This part lines up a photometer's lamp, cuvette and fibre without adjustment. Millimetres from the cuvette's axis and the chassis top; x along the beam, y rearward, z up.
- Cuvette: 12.5 square, foot z 29, beam z 44.
- Lamp: nose 9.96×8, shoulder x −37; held by an M3 set screw from the front at x −33, z 44.
- Fibre: 1/4-36 socket, seat x 21.5; 5 mm lens, flat face x 10.6.
- Beam divider: 9×11×1, 45°, x −22; TO-18 photodiode behind it, its board on y 16, M3 at x,z (−11,45), (−25.5,22.5).
- Leaf spring: 6 wide, z 12 to 44.5, M2 screws at z 15 and 20.5 into y −9.35; 14×42 cover, y −16.
- Two windows: 4.4×1.
- Chassis: M3 screws at x −28, 15; drain tube, 5 across, on the axis.
- Above: foam ring 31/25, squeezed to 2 under z 52.
A 4 mL spill must drain and never reach the optics. Ethanol wipes. 1,000 a year.

Lamp and fibre stay in line because their bores share one axis in a single block, milled from 6061-T6 and anodised black. The block is 58.5 mm long, from the lamp's shoulder to the fibre's seat.

The pocket is 12.7 mm square, 0.2 mm over the cuvette. A cutter can't leave sharp corners, so 4.5 mm holes relieve them. A 2 mm chamfer leads the cuvette in. The spring's bay opens from the front, so the leaf pushes square to the beam, onto the rear wall.

Each window lies against a 0.5 mm web beside the pocket, with a 3.5 mm hole for the light. The lens rests on the step between a 5.1 and a 4.5 mm bore.

A sump 3 mm deep joins the corner reliefs to a 3 mm drain, so liquid can leave under a seated cuvette. The spring's bay has its own 2.5 mm hole into that drain.

On top, a 25 mm spigot centres the foam ring. It rises 1.2 mm and ends 0.8 mm below the face above.

The part in FreeCAD (millimetres):

```python
"""Cuvette holder."""

import FreeCAD as App
import Part
from FreeCAD import Vector

SPIGOT_D, SPIGOT_H = 25, 1.2  # the spigot centres the foam ring and ends below the face above, which may lie 1.5 off centre
POCKET = 12.7
POCKET_FLOOR = 29
BEAM_HEIGHT = 15
BEAM = POCKET_FLOOR + BEAM_HEIGHT
RELIEF_D, RELIEF_PITCH, LEAD_IN = 4.5, 9.7, 2
SUMP_W, SUMP_R, SUMP_DEPTH = 7, 3.2, 3  # joins the reliefs to the drain under a seated cuvette
DRAIN_D = 3
DRAIN_TUBE_D = 5
DRAIN_SEAT = 6
HOLDER_X0, HOLDER_X1, HOLDER_W, HOLDER_H = -37, 21.5, 32, 50
HOLDER_SCREWS = [(-28, 0), (15, 0)]
APERTURE = 3.5
LENS_SEAT = 5.1
LENS_X = 9
WINDOW_SEAT = 4.5
WINDOW_X = POCKET / 2 + 0.5
SMA_D = 6.35
SMA_DEPTH = 6.5
NOSE_D = 10
NOSE_L = 8
DIVIDER_X = -22
DIVIDER_SLOT = (13, 3.4, 11)
DIODE_SEAT, DIODE_FLANGE = (5.1, 6), (8.5, 1)  # TO-18 can, and its flange with the tab
SPRING_SEAT = -9.35
SPRING_SCREWS = (15, 20.5)
SPRING_BAY, SPRING_WINDOW, BAY_W = (10, 47), (POCKET_FLOOR - 1, 47), 8  # the sill lies below the cuvette's foot
BAY_DRAIN_D = 2.5
BAY_DRAIN_Z = 11.4
REF_HOLES = [(-11, 1), (3.5, -21.5)]
Y = Vector(0, 1, 0)
Z = Vector(0, 0, 1)


def bore(at, way, *steps):
    """A stepped hole from at along way; steps are (diameter, depth)."""
    return [Part.makeCylinder(d / 2, depth, Vector(at), Vector(way)) for d, depth in steps]


def rounded_rectangle(length, width, radius):
    """A closed wire in XY, centred on the origin."""
    x, y = length / 2 - radius, width / 2 - radius
    corners = ((x, y, 0), (-x, y, 90), (-x, -y, 180), (x, -y, 270))
    arcs = [Part.makeCircle(radius, Vector(cx, cy, 0), Z, a, a + 90) for cx, cy, a in corners]
    lines = [Part.makeLine(arcs[i - 1].Vertexes[-1].Point, arcs[i].Vertexes[0].Point) for i in range(4)]
    return Part.Wire([edge for pair in zip(lines, arcs) for edge in pair])


def slot(length, width):
    """A closed wire in XY with round ends, centred on the origin."""
    x, r = (length - width) / 2, width / 2
    return Part.Wire([
        Part.makeLine(Vector(-x, -r, 0), Vector(x, -r, 0)),
        Part.makeCircle(r, Vector(x, 0, 0), Z, -90, 90),
        Part.makeLine(Vector(x, r, 0), Vector(-x, r, 0)),
        Part.makeCircle(r, Vector(-x, 0, 0), Z, 90, 270),
    ])


M3_BLIND, M2_BLIND = ((3, 7), (2.5, 9)), ((2, 5), (1.6, 6.4))
NOSE_SCREW_X = HOLDER_X0 + NOSE_L / 2

side, top = HOLDER_W / 2, HOLDER_H + SPIGOT_H
holes = bore((HOLDER_X0, 0, BEAM), (1, 0, 0), (NOSE_D, NOSE_L + 0.6), (WINDOW_SEAT, -HOLDER_X0 - WINDOW_X), (APERTURE, HOLDER_X1 - HOLDER_X0))
holes += bore((HOLDER_X1, 0, BEAM), (-1, 0, 0), (SMA_D, SMA_DEPTH), (5.6, SMA_DEPTH + 2.5), (LENS_SEAT, HOLDER_X1 - LENS_X), (WINDOW_SEAT, HOLDER_X1 - WINDOW_X))
holes += bore((DIVIDER_X, side, BEAM), (0, -1, 0), DIODE_FLANGE, DIODE_SEAT, (APERTURE, side))
holes += bore((NOSE_SCREW_X, -side, BEAM), (0, 1, 0), (3, side)) + bore((0, 0, 0), Z, (DRAIN_TUBE_D + 0.1, DRAIN_SEAT), (DRAIN_D, BEAM))
holes += bore((0, 0, BAY_DRAIN_Z), -Y, (BAY_DRAIN_D, side))
holes += [h for x, y in HOLDER_SCREWS for h in bore((x, y, 0), Z, *M3_BLIND)]
holes += [h for x, z in REF_HOLES for h in bore((DIVIDER_X - x, side, BEAM + z), (0, -1, 0), *M3_BLIND)]
holes += [h for z in SPRING_SCREWS for h in bore((0, SPRING_SEAT, z), (0, 1, 0), *M2_BLIND)]

holder = Part.makeBox(HOLDER_X1 - HOLDER_X0, HOLDER_W, HOLDER_H, Vector(HOLDER_X0, -side, 0))
holder = holder.fuse(Part.makeCylinder(SPIGOT_D / 2, top)).removeSplitter()

# pocket, with its sump and corner reliefs
cavities = [Part.makeBox(POCKET, POCKET, top, Vector(-POCKET / 2, -POCKET / 2, POCKET_FLOOR))]
sump_floor = POCKET_FLOOR - SUMP_DEPTH
sump = Part.Face(rounded_rectangle(POCKET, SUMP_W, SUMP_R)).extrude(Vector(0, 0, top))
cavities.append(sump.translated(Vector(0, 0, sump_floor)))
for x in (-RELIEF_PITCH / 2, RELIEF_PITCH / 2):
    for y in (-RELIEF_PITCH / 2, RELIEF_PITCH / 2):
        cavities.append(Part.makeCylinder(RELIEF_D / 2, top, Vector(x, y, sump_floor)))

# 45 degree lead-in
depth = LEAD_IN + 0.5
mouth, mouth_r = POCKET + 2 * LEAD_IN, 1.5 + LEAD_IN
upper = rounded_rectangle(mouth, mouth, mouth_r).translated(Vector(0, 0, top))
lower = rounded_rectangle(mouth - 2 * depth, mouth - 2 * depth, mouth_r - depth).translated(Vector(0, 0, top - depth))
cavities.append(Part.makeLoft([lower, upper], True, True))

# divider slot
divider = Part.Face(slot(*DIVIDER_SLOT[:2])).extrude(Vector(0, 0, DIVIDER_SLOT[2]))
divider.Placement = App.Placement(Vector(DIVIDER_X, 0, HOLDER_H - DIVIDER_SLOT[2]), App.Rotation(Z, 45))
cavities.append(divider)

# spring bay and window, open to the -y side
for (z0, z1), y in ((SPRING_BAY, SPRING_SEAT), (SPRING_WINDOW, 1 - POCKET / 2)):
    bay = Part.Face(rounded_rectangle(BAY_W, z1 - z0, 2.2)).extrude(Vector(0, 0, side))
    bay.Placement = App.Placement(Vector(0, y, (z0 + z1) / 2), App.Rotation(Vector(1, 0, 0), 90))
    cavities.append(bay)

for cavity in cavities:
    holder = holder.cut(cavity)
holder = holder.cut(holes)

result = holder.removeSplitter()
Part.show(result)
```
